Design the threaded part that lets an M8 x 1.25 screw fasten into the end of an insulating post; 400,000 are needed a year, two to a post. Measured from its mouth, which lies flush with the post's end face, the screw reaches 8.5 mm in, and the part may be at most 16 mm long so that enough insulation remains behind it. Polyester compound is pressed round it at over 100 bar and must not enter the thread; this compound crushes at 108 MPa, is about 34.6 mm across at the buried end, and needs a wall of at least half the part's width there, while the part must resist 15 N m of turning and 12.4 kN of pull, with up to 15 kN in a sideways overload.

Turning and pulling get separate features. A hexagon 10.5 mm across flats and 11 mm long resists the 15 N m, and a round head at the closed end resists the pull.

The head is 17.3 mm across, the most that the wall rule allows. Its 140 mm² shoulder loads the compound to 89 MPa at 12.4 kN and reaches 108 MPa at about 15 kN; a 17 mm head would leave 132 mm² and reach it at about 14 kN. R0.8 edges avoid sharp notches in the compound.

The thread is full for 10 mm. The 6.8 mm hole runs on to 13.8 mm for the tap's lead and some clearance, and a 1.2 mm floor keeps the compound out, so the length is 15 mm.

Cold heading in C260 brass forms the wide head without turning away bar stock; the mouth is then faced and tapped. The brass is weakest in the 1.25 mm wall over the thread: its 45 mm² breaks at about 19 kN. A hexagon 10 mm across flats would leave 36 mm² there, which breaks at about 15 kN, with nothing in hand for the overload.

The model, in OpenSCAD:

```openscad
// Insert.

$fn = 96;

INSERT_AF = 10.5;  // leaves 45 mm2 of brass over the thread
INSERT_CORNER_R = 0.5;
INSERT_L = 15;  // leaves 10 mm of insulation between the heads
HEAD_D = 17.3;  // its shoulder of 140 mm2 holds 15 kN in the compound
HEAD_H = 4;
HEAD_EDGE_R = 0.8;  // leaves no sharp notch in the compound
HEAD_ROOT_R = 0.2;
THREAD_D = 8;  // ISO 261 M8 x 1.25 - 6H, for the screws of busbar and mounting plate
MOUTH_D = 8.2;
THREAD_L = 10;  // of full thread
BORE_D = 6.8;
BORE_L = 13.8;  // room for the tap's lead and 1.5 pitches beyond it
HEX_L = INSERT_L - HEAD_H;

ROOT_STEPS = 12;
eps = 0.01;

// Hull of the child set at the centres of the six corner radii.
module hexagon() {
    hull()
        for (a = [0:60:300])
            rotate([0, 0, a])
                translate([(INSERT_AF / 2 - INSERT_CORNER_R) / cos(30), 0, 0])
                    children();
}

function root_r(i) = INSERT_CORNER_R + HEAD_ROOT_R * (1 - sin(90 * i / ROOT_STEPS));
function root_z(i) = -HEX_L + HEAD_ROOT_R * (1 - cos(90 * i / ROOT_STEPS));

// Concave fillet between hexagon and shoulder, each step standing in the head.
module head_root() {
    for (i = [0:ROOT_STEPS - 1])
        hexagon()
            rotate_extrude()
                polygon([
                    [0, -HEX_L - HEAD_H / 2],
                    [root_r(i), -HEX_L - HEAD_H / 2],
                    [root_r(i), root_z(i)],
                    [root_r(i + 1), root_z(i + 1)],
                    [0, root_z(i + 1)]
                ]);
}

module head() {
    rotate_extrude()
        hull() {
            translate([0, -INSERT_L])
                square([HEAD_D / 2 - HEAD_EDGE_R, HEAD_H]);
            for (z = [-INSERT_L + HEAD_EDGE_R, -HEX_L - HEAD_EDGE_R])
                translate([HEAD_D / 2 - HEAD_EDGE_R, z])
                    circle(r = HEAD_EDGE_R);
        }
}

// The hexagon stops the insert turning, and the head stops it pulling out.
module insert_outside() {
    translate([0, 0, -HEX_L - HEAD_H / 2])
        hexagon()
            cylinder(r = INSERT_CORNER_R, h = HEX_L + HEAD_H / 2);
    head_root();
    head();
}

module threaded_hole() {
    translate([0, 0, -BORE_L])
        cylinder(d = BORE_D, h = BORE_L + eps);
    translate([0, 0, -THREAD_L])
        cylinder(d = THREAD_D, h = THREAD_L + eps);
    // 90 degree countersink
    mouth_h = (MOUTH_D - THREAD_D) / 2;
    translate([0, 0, -mouth_h])
        cylinder(r1 = THREAD_D / 2, r2 = MOUTH_D / 2 + eps, h = mouth_h + eps);
}

difference() {
    insert_outside();
    threaded_hole();
}
```
